- Gives a two-wheel balancing robot its grip on desks and classroom floors.
- Datum: the wheel's mid-plane and axis. The axle runs 21.5 mm above the floor.
- Fits a plastic drum 11 mm wide, centred on the mid-plane: 37 mm across at the inner end, 36.6 mm at the outer, with a 1 mm radius on the outer edge.
- The drum has teeth at 14.7 mm radius that reach 8.6 mm inward from the mid-plane.
- The robot's side wall stands 10 mm inward of the mid-plane.
- Load: 1 N standing. Drive torque up to 0.028 N m, reversing many times a second; holding the robot at its greatest lean needs a friction coefficient of 0.36.
- Must stay on without glue, and come off for cleaning.
- Yearly need: 10,000.

Grip and stretch both point to natural rubber. Compression moulding suits the shape: two halves part at the centre of the tread, and the tyre is peeled off a loose core that forms the seat.

The axle height fixes the diameter at 43 mm. That is the free size: on the drum the tyre swells to about 43.7 mm and lifts the axle some 0.3 mm. The robot balances just as well, but distances counted from the wheels' turns must use the fitted size. The tyre is 18 mm wide, which leaves about 1 mm to the robot's side wall. The seat is 36.2 mm across when free, so it stretches 2.2 % over the drum. Lips on both sides reach in to a 30 mm bore and lock it sideways; the inner one lies just outside the drum's teeth.

Twenty wavy grooves, 2.3 mm wide, break up the tread. They are 1.1 mm deep at the middle and run out in the shoulders, and about 1.8 mm of rubber remains over the edge of the seat. A 0.9 mm rib crosses each groove at the mould's parting line. The crown is slightly round.

CAD program (CadQuery, mm):

```python
"""Tyre."""

import math
import cadquery as cq

SIDES = (-1, 1)  # the two edges of a groove
DRAFT = 0.5


def lean(height, angle=DRAFT):
    """How far a drafted wall leans in over that height."""
    return height * math.tan(math.radians(angle))


TYRE_D = 43
TYRE_W = 18
TYRE_BORE_D = 30
CROWN_DROP, SHOULDER_R, SIDEWALL_LEAN = 0.6, 3, 0.9
LUGS, GROOVE_W, GROOVE_DEPTH, GROOVE_RUN_OUT, WAVE, RIB_W = 20, 2.3, 1.1, 3, 0.9, 0.9
HUB_D = 37
HUB_W = 11
HUB_EDGE_R = 1
TYRE_STRETCH = 0.8

r, half = TYRE_D / 2, TYRE_W / 2

# One wavy groove, less the carcass and the thin centre rib
wave = [(-WAVE * math.sin(math.pi * z / 8), z) for z in range(-10, 11, 2)]
edges = [[(y + way * GROOVE_W / 2, z) for y, z in wave] for way in SIDES]
outline = (
    cq.Sketch()
    .spline(edges[0])
    .segment(edges[0][-1], edges[1][-1])
    .spline(edges[1])
    .segment(edges[0][0], edges[1][0])
    .assemble()
)
carcass = (
    cq.Workplane("XZ")
    .moveTo(r - GROOVE_RUN_OUT, -half - 2)
    .threePointArc((r - GROOVE_DEPTH, 0), (r - GROOVE_RUN_OUT, half + 2))
    .lineTo(r / 2, half + 2)
    .lineTo(r / 2, -half - 2)
    .close()
    .revolve(60, (0, 0, 0), (0, 1, 0))
    .rotate((0, 0, 0), (0, 0, 1), -30)
)
rib = (
    cq.Workplane("XZ")
    .rect(r - 0.25, RIB_W, centered=(False, True))
    .revolve(60, (0, 0, 0), (0, 1, 0))
    .rotate((0, 0, 0), (0, 0, 1), -30)
)
groove = (
    cq.Workplane("YZ")
    .workplane(offset=r - 5)
    .placeSketch(outline)
    .extrude(6)
    .cut(carcass)
    .cut(rib)
)

shoulder = half - SIDEWALL_LEAN
section = (
    cq.Sketch()
    .arc((r - CROWN_DROP, -shoulder), (r, 0), (r - CROWN_DROP, shoulder))
    .segment((r - CROWN_DROP, shoulder), (TYRE_BORE_D / 2, half))
    .segment((TYRE_BORE_D / 2, half), (TYRE_BORE_D / 2, -half))
    .segment((TYRE_BORE_D / 2, -half), (r - CROWN_DROP, -shoulder))
    .assemble()
    .vertices(">X")
    .fillet(SHOULDER_R)
    .reset()
    .vertices("<X")
    .fillet(0.5)
    .reset()
)

# the hub's place
bore = (HUB_D - TYRE_STRETCH) / 2
seat = (
    cq.Sketch()
    .polygon([
        (0, -HUB_W / 2),
        (bore, -HUB_W / 2),
        (bore - 2 * lean(HUB_W), HUB_W / 2),
        (0, HUB_W / 2),
        (0, -HUB_W / 2),
    ])
    .vertices(">XY")
    .fillet(HUB_EDGE_R)
    .reset()
)

tyre = (
    cq.Workplane("XZ")
    .placeSketch(section)
    .revolve(360, (0, 0, 0), (0, 1, 0))
    .cut(cq.Workplane("XZ").placeSketch(seat).revolve(360, (0, 0, 0), (0, 1, 0)))
)
for i in range(LUGS):
    tyre = tyre.cut(groove.rotate((0, 0, 0), (0, 0, 1), (i + 0.5) * 360 / LUGS))

result = tyre
```
